Between the two copper stages of our cryopump's cold head runs a small cylinder tube. The upper stage is at 80 K, the lower at 20 K, where only about 5 W of cooling is available.

A displacer strokes 25 mm inside, with slit plastic rings that run dry on a 30 mm bore, in the upper third of the tube. The tube goes 15 mm into the upper stage and 8 mm into the lower one. The ledges in the two sockets are 96 mm apart, which leaves 73 mm free. We turn the sockets to your outside diameter and join them permanently, tight against helium.

Pressure is 25 bar inside, with high vacuum outside. Besides holding pressure, the tube alone carries the lower stage and keeps it in line. Expect to make 300 a year.

A stock size does this job. Stainless tube of 32 mm outside with a 1.2 mm wall is sawn to 96 mm, and honing the bore to 30 mm leaves a 1 mm wall. No turning is needed, and the plain ends slide into both sockets until they meet the ledges.

At 25 bar the hoop stress is 2.5 × 31 / 2 = 39 MPa. The end force of 2.5 × 707 = 1.8 kN adds 18 MPa along the tube. Both are low for 304.

Heat decides against a heavier wall. The section is 97 mm², and at a mean conductivity of about 5.5 W/m·K over 60 K and 73 mm it passes roughly 0.4 W. That is acceptable against 5 W. Copper would carry far more heat and join the two stages thermally.

The tube is furnace brazed to both stages and honed afterwards, so that the bore under the rings is round and smooth, and runs on into the upper stage without a ledge.

The model, in build123d:

```python
"""Second tube."""

from build123d import *

BORE_2 = 30
TUBE_2 = 32
STAGE_2 = 140
STATION_1_LIP = 5
STATION_2_BARE = 39
TUBE_2_L = STAGE_2 - STATION_2_BARE - STATION_1_LIP
CENTRE = [(0, 0)]


def disc(d, z0, z1, at=CENTRE, mode=Mode.ADD):
    with Locations(*[(x, y, (z0 + z1) / 2) for x, y in at]):
        Cylinder(d / 2, abs(z1 - z0), mode=mode)


def bore(d, z0, z1, at=CENTRE):
    disc(d, z0, z1, at, Mode.SUBTRACT)


d = TUBE_2
inside = BORE_2
length = TUBE_2_L

with BuildPart() as part:
    disc(d, 0, length)
    bore(inside, 0, length)

result = part.part
```
